- A spray gun for rinsing hangs on the front of a slim post. A shelf below carries its weight; this part keeps it upright.
- Datum: the gun's axis, at the top of its hose union's nut.
- The nut is a hexagon, 23 across flats and 14 long. Below it come a 14 mm ferrule, 16 long, and then an 11 mm hose.
- The part grips the nut from 1 mm below its top.
- The post is 30 wide, and its front lies 21.5 mm behind the axis there.
- The cook lifts the gun out and hangs it back one-handed, without looking, many times a shift.
- Gun 0.13 kg, hose 0.15 kg; expect knocks.
- A moving head passes 23 mm from the post's left side.
- Always wet. 300 per year.

The gun must go in easily and yet not fall out forward. A keyhole does both. Its round part is 27.4 mm, 0.8 more than the nut over its corners, so the nut drops in at any angle of the hexagon. The slot in front is 12 mm wide: the 11 mm hose passes, the nut can't. To take the gun, the cook lifts it until nut and ferrule are above the ring and draws the hose out. The slot flares to 20 mm at its mouth, or 22 mm over the rounded corners, which guides the hose in without aiming.

The ring is 35 mm outside, so 3.8 mm of metal is left beside the hole. It stands out 2.5 mm past the post on each side, far from the moving head. A 28 mm wide root runs back to the post and is welded there.

It carries only side knocks, so 2 mm 304 is enough, laser-cut flat with no fold. Its edges are deburred for the cook's hands. That isn't enough at the two tips beside the slot's mouth: they end 41.5 mm in front of the post, where the cook reaches without looking, and a deburred square corner is still square. So all four corners are rounded to a 2 mm radius, which leaves 1 mm of flat on each 4 mm tip. The shelf below ends in two such tips as well, and its designer is asked for the same radius.

The part in build123d (millimetres):

```python
"""Gun ring. Keeps the gun upright by the top of the union's nut.

The origin lies on the gun's axis at the ring's underside, 3 mm below the nut's top; z points up and y back to the post.
RING_Z is that underside's height, counted from 1 mm above the nut's top.
"""

from math import acos, cos, pi, radians, sin, tan
from build123d import *

LAND_T = 2
WIDTH = 610
TOP = 700
POST_RAKE = 7.3
RAKE = tan(radians(POST_RAKE))
UPRIGHT_W, UPRIGHT_FOOT = 30, 248
UPRIGHT_X = WIDTH / 2 - UPRIGHT_W
UPRIGHT_MID = UPRIGHT_X + UPRIGHT_W / 2
PIVOT_Y = 537
GUN_H = 436
GUN_Y = 447
GUN_LEAN = 4
UNION_AF = 23
FORK_W, FORK_REACH, FORK_MOUTH, FORK_THROAT, FORK_PLAY, RING_D, RING_Z = 28, 20, 20, 12, 0.8, 35, -4  # only the hose passes the throat
TIP_R = 2  # blunts the tips beside the mouth for the cook's hands
UPRIGHT = Pos(UPRIGHT_X, PIVOT_Y, TOP)
GUN = Pos(UPRIGHT_MID, GUN_Y, TOP + GUN_H) * Rot(-GUN_LEAN, 0, 0)


def rounded_path(points, closed=False):
    """Edges through (x, y) corners; a third number rounds that corner."""
    spots, edges = [Vector(p[0], p[1]) for p in points], []
    ends = []
    for k, (point, spot) in enumerate(zip(points, spots)):
        if len(point) < 3 or not point[2]:
            ends.append((spot, spot))
            continue
        back, on = (spots[k - 1] - spot).normalized(), (spots[(k + 1) % len(spots)] - spot).normalized()
        half = acos(back.dot(on)) / 2
        first, last = spot + back * (point[2] / tan(half)), spot + on * (point[2] / tan(half))
        edges.append(Edge.make_three_point_arc(first, spot + (back + on).normalized() * (point[2] / sin(half) - point[2]), last))
        ends.append((first, last))
    pairs = zip(ends, ends[1:] + ends[:1] * closed)
    return edges + [Edge.make_line(a[1], b[0]) for a, b in pairs if (a[1] - b[0]).length > 1e-6]


def facing_up(edges):
    face = Face(Wire(edges))
    return face if face.normal_at().Z > 0 else -face


def outline(points):
    """A face within (x, y) or (x, y, radius) corners."""
    return facing_up(rounded_path(points, closed=True))


def upright_front(z):
    """How far behind the gun's axis the upright's front lies, at the gun's height z."""
    face = (GUN.inverse() * UPRIGHT * Pos(0, GUN_H * RAKE - UPRIGHT_FOOT / 2, GUN_H)).position
    return face.Y + (z - face.Z) * tan(radians(POST_RAKE - GUN_LEAN))


def keyhole(d):
    """A flared mouth lets the hose in at any height; the union then drops into the round, and can't pass the throat."""
    half = [(FORK_THROAT / 2, 0), (FORK_THROAT / 2, -d / 2 - 1), (FORK_MOUTH / 2, -FORK_REACH)]
    return outline([*half, *[(-x, y) for x, y in half[::-1]]]) + Face(Wire.make_circle((d + FORK_PLAY) / 2))


with BuildPart() as ring:
    with BuildSketch():
        Circle(RING_D / 2)
        with Locations((0, -FORK_REACH)):
            Rectangle(FORK_W, FORK_REACH + upright_front(RING_Z), align=(Align.CENTER, Align.MIN))
        add(keyhole(UNION_AF / cos(pi / 6)), mode=Mode.SUBTRACT)
    extrude(amount=LAND_T)
    fillet(ring.edges().filter_by(Axis.Z).group_by(Axis.Y)[0], TIP_R)

result = ring.part
```
